Three magnet rings, 34 mm outside and 28 mm inside, sit in the 7075 aluminium hub of a vacuum pump's rotor and push each other apart; this part keeps them down at 60,000 rpm and up to 80 °C in high vacuum, and shows the rotor's angle from above for balancing. Taking the hub's top face as datum, the magnets end 6.5 mm down, in a 40 mm bore whose floor is at 6.7 mm; the hub is 50.5 mm across, and fixed arms pass 3.5 mm above it. A fixed carrier stands in the middle, 27 mm in diameter up to 2.7 mm below the datum and 31 mm above that, and can be set 1 mm higher or lower; yearly need is 1,500.

The ring must press on the magnets and nothing else. Its spigot reaches 6.5 mm down, which leaves 0.2 mm over the bore's floor and 0.2 mm under its own flange. If either touched first, the magnets could lift.

A lip of 30 mm bore and 2 mm height covers the outer 2 mm of the magnets' 3 mm width and clears the 27 mm carrier by 1.5 mm. Above the lip the bore opens to 34 mm, for the same clearance round the carrier's 31 mm head.

It is turned from 7075-T6, the hub's own alloy, so heat does not change the fit. The spigot is 40.06 mm, for 0.06 mm of shrink. With the hub 115 K warmer, the bore opens by 40 x 0.0000235 x 115 = 0.11 mm, and the ring drops in.

Three shallow slots across the top are spaced 105, 120 and 135° apart. The uneven spacing tells the balancer which is which.

The part in build123d (millimetres):

```python
"""Magnet retainer."""

from build123d import *

BREAK = 0.3
SHRINK = 0.06
RETAINER_D, RETAINER_BORE, RETAINER_T, MARK_W, MARK_DEPTH, MARK_ANGLES = 48, 34, 1.5, 1.5, 0.4, (25, 130, 250)
RETAINER_SEAT_D, RETAINER_SPIGOT, RETAINER_LIP_D, RETAINER_LIP_H, RETAINER_AIR = 40, 6.5, 30, 2, 0.2  # it seats on the magnets
RETAINER = (
    [(RETAINER_SEAT_D + SHRINK, -RETAINER_SPIGOT, BREAK), (RETAINER_SEAT_D + SHRINK, RETAINER_AIR), (RETAINER_D, RETAINER_AIR),
     (RETAINER_D, RETAINER_T, BREAK)],
    [(RETAINER_LIP_D, -RETAINER_SPIGOT), (RETAINER_LIP_D, RETAINER_LIP_H - RETAINER_SPIGOT), (RETAINER_BORE, RETAINER_LIP_H - RETAINER_SPIGOT),
     (RETAINER_BORE, RETAINER_T, BREAK)])
DOWN = (Align.CENTER, Align.CENTER, Align.MAX)


def half_section(outside, inside):
    corners = outside + inside[::-1]
    with BuildSketch(Plane.XZ) as half:
        Polygon(*[(d / 2, z) for d, z, *_ in corners], align=None)
        for d, z, size in (corner for corner in corners if len(corner) == 3):
            chamfer(half.vertices().sort_by_distance((d / 2, z))[0], size)
    return half.sketch


with BuildPart() as retainer:
    revolve(half_section(*RETAINER))
    with Locations(*[Rotation(0, 0, angle) for angle in MARK_ANGLES]), Locations((RETAINER_D / 2, 0, RETAINER_T)):  # index marks for balancing
        Box(RETAINER_D / 2, MARK_W, MARK_DEPTH, align=DOWN, mode=Mode.SUBTRACT)

result = retainer.part
```
